One axle joins both legs of a small building-kit robot to the two blocks that carry its body. All four pieces must stay locked against turning.

From the robot's midplane, the blocks are centred at ±8 mm and the legs at ±16 mm. Each piece is 7.8 mm thick. Their cross-shaped holes measure 4.85 mm over the tips with 1.85 mm slots, and two small pads in each hole close one pair of tips to 4.72 mm. The arms swing past just outside the legs, their inner faces at ±20.6 mm, and nothing may touch them.

If a child holds the feet and forces both arms at their ends, each side passes up to 0.24 N·m between block and leg. Children of eight push the pieces on and pull them off by hand, many times. Plan for 30,000 a year.

The holes settle the section: a cross 4.78 mm over its tips with 1.8 mm ribs. It slides freely through most of each hole, and the pads pinch its tips by 0.06 mm, enough to hold yet still come off by hand.

The length is 39.8 mm. That fills both legs to their outer faces at ±19.9 mm and stays 0.7 mm clear of each arm.

The section must carry 0.24 N·m in torsion. Its stiffness constant is about 15 mm⁴, so the stress is 240 × 1.8/15 = 29 MPa, roughly three quarters of what acetal bears in shear. Acetal also slides and wears well under repeated fitting, which is why I choose it.

A 0.6 mm chamfer on the tips at each end finds the hole. The mould parts along the axis, and the gate sits in the middle of one end, where its stub can't scrape in a hole.

The model, in OpenSCAD:

```openscad
// Hip axle.

$fn = 96;

PITCH = 8;
BEAM_T = 7.8;
BEAM_GAP = PITCH - BEAM_T;
CROSS = 4.78;
CROSS_RIB = 1.8;
LEAD_IN = 0.3;
HIP_AXLE_L = 5 * PITCH - BEAM_GAP;

module cross(across, rib) {
    square([across, rib], center = true);
    square([rib, across], center = true);
}

module chamfered_rod(d, length, chamfer) {
    hull() {
        cylinder(d = d, h = length - 2 * chamfer, center = true);
        cylinder(d = d - 2 * chamfer, h = length, center = true);
    }
}

length = HIP_AXLE_L;

intersection() {
    chamfered_rod(CROSS, length, 2 * LEAD_IN);
    linear_extrude(2 * length, center = true)
        cross(2 * CROSS, CROSS_RIB);
}
```
